Bass cabinets and array cabinets stand on one another, joined at both front corners. This part runs down a front corner of the bass cabinet, carries the load and forms the joint at both ends.

Datum: cabinet mid-height and front plane.

- Cabinets repeat every 590 mm, so the joints lie at ±295 mm.
- Joint pin: 8 mm ball-lock, across the cabinet, 15 mm behind the front and 16 mm above each joint. Its balls open 20 mm from the outer face, behind a 4 mm steel plate on the part's inner face.
- That plate has M5 threads 15 mm behind the front, at +263, +247 and −247 mm.
- The wood begins 33 mm behind the front.
- An array cabinet on top tilts about the pins, 3 degrees forward to 5 back.
- Load: 0.9 kN down.
- A crew lowers cabinets up to 3 mm off line; the pin holes must then align unaided.
- Outdoors; 1,200 a year.

The pin's 20 mm grip less the 4 mm plate leaves 16 mm, so the part is 15 mm thick, which also leaves room for paint. It is S355 flat bar, 15 x 30 mm, sawn, milled from both sides, zinc plated and powder coated. Tongue, fork and saddle are all open shapes that a cutter reaches.

The upper end is a 7 mm tongue and the lower end an 8.5 mm fork. A 30 degree bevel thins the tongue's tip to 2 mm, so a fork 3 mm aside still finds it.

The foot is rounded to 16 mm about the pin hole and rests in a 16.4 mm saddle. It centres itself, and keeps its seat while the cabinet tilts. The saddle is cut 0.2 mm deeper than the bare foot reaches, because powder on both faces fills that space; otherwise the holes could sit too high for the pin.

Pin holes are 8.2 mm. A third one, 16 mm below the upper joint, parks a pin. Three 5.3 mm holes take the M5 screws closely, so that cabinets interchange. The pin holes are plugged for powder coating: 0.1 mm on their walls would leave 8.0 mm, with no play for the 8 mm pin. Without powder they would rust outdoors, so the part is zinc plated first: 0.01 mm of zinc on their walls leaves 8.18 mm. Zinc on foot and saddle lifts the upper hole by 0.02 mm, which the pin's 0.18 mm of play allows. The pins also pass through the steel plates and the array cabinet's posts, whose designers are asked to plate and plug those 8.2 mm holes likewise.

The model, in CadQuery:

```python
"""Sub post. The origin is the middle of the bar at the cabinet's mid-height, 15 behind its front; y points to the back, z up."""

from math import radians, tan
import cadquery as cq

SUB_PITCH = 590
POST_W, POST_DEEP, POST_R = 15, 30, 1.5
PIN_HOLE = 8.2  # zinc plated with the bar, then plugged while it is powder coated
PIN_IN = 16
POST_BOLTS = (32, 48)  # below the upper joint; the second also above the lower joint
POST_HOLE = 5.3
TONGUE_T, TONGUE_TIP, TONGUE_CORNERS = 7, 13, (5, 12)  # its tip above the pin; radii at front and rear
TONGUE_BEVEL, BEVEL_ANGLE = 2.5, 30  # it finds a fork that comes down 3 aside
FORK_W, FORK_FLOOR = 8.5, 14  # its floor above the pin
SADDLE_R, SADDLE_DEEP, SADDLE_COAT = 16.4, 6, 0.2  # the saddle lies so much under the foot above, for the powder on both


def slope(angle):
    return tan(radians(angle))


def post_bolts(pitch):
    """Heights of the bolts through a post: two at its upper end, one at the lower."""
    return [pitch / 2 - d for d in POST_BOLTS] + [POST_BOLTS[1] - pitch / 2]


pitch = SUB_PITCH

low, high, tip = PIN_IN - pitch / 2, pitch / 2 + PIN_IN, pitch / 2 + PIN_IN + TONGUE_TIP
edge, run = TONGUE_T / 2 - TONGUE_BEVEL, TONGUE_BEVEL / slope(BEVEL_ANGLE)

tongue = (
    cq.Workplane("XY", origin=(0, 0, tip - 2 * PIN_IN))
    .box(TONGUE_T, POST_DEEP, 2 * PIN_IN, centered=(True, True, False))
)
for side, r in zip(("<Y", ">Y"), TONGUE_CORNERS):
    tongue = tongue.edges(f"|X and >Z and {side}").fillet(r)
bevelled = (
    cq.Workplane("XZ")
    .polyline([
        (-TONGUE_T / 2, tip - 2 * PIN_IN),
        (TONGUE_T / 2, tip - 2 * PIN_IN),
        (TONGUE_T / 2, tip - run),
        (edge, tip),
        (-edge, tip),
        (-TONGUE_T / 2, tip - run),
    ])
    .close()
    .extrude(POST_DEEP, both=True)
)
tongue = tongue.intersect(bevelled)

top = pitch / 2 + SADDLE_DEEP
outline = (
    cq.Workplane("YZ")
    .moveTo(-PIN_IN, low)
    .threePointArc((0, low - PIN_IN), (PIN_IN, low))
    .lineTo(PIN_IN, top)
    .lineTo(-PIN_IN, top)
    .close()
    .extrude(POST_W, both=True)
)
saddle = (
    cq.Workplane("YZ")
    .center(0, pitch / 2 + SADDLE_R - SADDLE_COAT)
    .circle(SADDLE_R)
    .extrude(POST_W, both=True)
)
fork = (
    cq.Workplane("XY", origin=(0, 0, low + FORK_FLOOR - 2 * PIN_IN))
    .box(FORK_W, POST_DEEP, 2 * PIN_IN, centered=(True, True, False))
)
pin_holes = (
    cq.Workplane("YZ")
    .pushPoints([(0, low), (0, -low), (0, high)])
    .circle(PIN_HOLE / 2)
    .extrude(POST_W, both=True)
)
bolt_holes = (
    cq.Workplane("YZ")
    .pushPoints([(0, z) for z in post_bolts(pitch)])
    .circle(POST_HOLE / 2)
    .extrude(POST_W, both=True)
)

result = (
    cq.Workplane("XY")
    .box(POST_W, POST_DEEP, 2 * pitch)
    .edges("|Z")
    .fillet(POST_R)
    .intersect(outline)
    .cut(saddle)
    .union(tongue)
    .cut(fork)
    .cut(pin_holes)
    .cut(bolt_holes)
)
```
